A cleanroom robot stands in a round drum whose sheet wall meets in one upright seam. This part closes the seam and holds both edges down.

- Heights count from the drum's foot. The flange above starts at 680.5 mm.
- The wall's outside radius is 136.5 mm and the seam gap is 4 mm wide.
- A post behind the gap has M3 threads on the seam's centre line at 29 and 46 mm, then every 84.5 mm up to 637.5 mm.
- A ring of 140.5 mm inside radius must slide over the finished seam, including screw heads 1.65 mm high.
- The drum carries 20 N m of torque, which puts about 116 N of shear along the seam.
- Hands touch the edges; the room is clean and dry.
- 150 a year.

The ring leaves 4.0 mm outside the wall, and the screw heads take 1.65 mm of it. Sheet of 1.52 mm fits with 0.8 mm to spare. I use 5052-H32, which rolls without cracking: laser-cut flat with its nine 3.4 mm holes, then rolled to the wall's own radius so that it lies against both edges.

A width of 20 mm laps each edge by 8 mm. The shear comes to 116 / 9 = 13 N per screw, which clamping friction carries easily. The strip is 679.9 mm long and stands 0.3 mm clear of the foot plane and of the flange, so neither end can jam. The edges of its outline are broken by 0.3 mm. The strip is too long to tumble, so this is done by hand before rolling.

The model, in build123d:

```python
"""Seam strip. z = 0 is its lower end, 0.3 above the drum's foot; the z axis is the drum's own, and the strip lies toward -x."""

import math
from build123d import *

SHEET_BREAK = 0.3  # on the cut edges of the outline; the strip is too long to be tumbled
CLEARANCE = {3: (3.4, 6.5), 4: (4.5, 8), 5: (5.5, 10), 6: (6.6, 11)}  # hole, counterbore
SHEET = 1.52
HEIGHT = 690
FLANGE_RIM = 9.5
DRUM_ID = 270
COVER_GAP = 0.3
STRIP_W = 20
SEAM_LOW, SEAM_FIRST, SEAM_PITCH, SEAM_COUNT = 29, 46, 84.5, 8


def facing(angle, x, y, z):
    """A place on an upright face that looks along x, all turned by angle. Its own x points down."""
    return Rot(0, 0, angle) * Pos(x, y, z) * Rot(0, 90, 0)


SEAM_Z = [SEAM_LOW] + [SEAM_FIRST + k * SEAM_PITCH for k in range(SEAM_COUNT)]
DOWN = (Align.CENTER, Align.CENTER, Align.MAX)


def holes(places, d, depth):
    with Locations(*places):
        Cylinder(d / 2, depth, align=DOWN, mode=Mode.SUBTRACT)


def clearance(places, size, depth, sink=0):
    holes(places, CLEARANCE[size][0], depth)
    if sink:
        holes(places, CLEARANCE[size][1], sink)


def raise_up(face, z0, z1):
    extrude(Pos(0, 0, z0) * face, amount=z1 - z0, dir=(0, 0, 1))


def cut_edges(shell):
    """Of a rolled sheet, on both of its faces."""
    return [e for face in shell.faces().filter_by(GeomType.CYLINDER) for e in face.edges()]


def sector(r0, r1, start, end):
    with BuildSketch() as ring:
        with BuildLine():
            inner, outer = (CenterArc((0, 0), r, start, end - start) for r in (r0, r1))
            Line(inner @ 0, outer @ 0)
            Line(inner @ 1, outer @ 1)
        make_face()
    return ring.sketch


def rolled(r, half_angle, thickness=SHEET):
    """Section of a sheet rolled about z to the inside radius r, to each side of -x."""
    return sector(r, r + thickness, 180 - half_angle, 180 + half_angle)


COVER_H = HEIGHT - FLANGE_RIM - 2 * COVER_GAP
STRIP_R = DRUM_ID / 2 + SHEET
STRIP_HALF = math.degrees(STRIP_W / 2 / STRIP_R)

with BuildPart() as strip:
    raise_up(rolled(STRIP_R, STRIP_HALF), 0, COVER_H)
    chamfer(cut_edges(strip), SHEET_BREAK)
    clearance([facing(180, STRIP_R + SHEET + 1, 0, z - COVER_GAP) for z in SEAM_Z], 3, 4)

result = strip.part
```
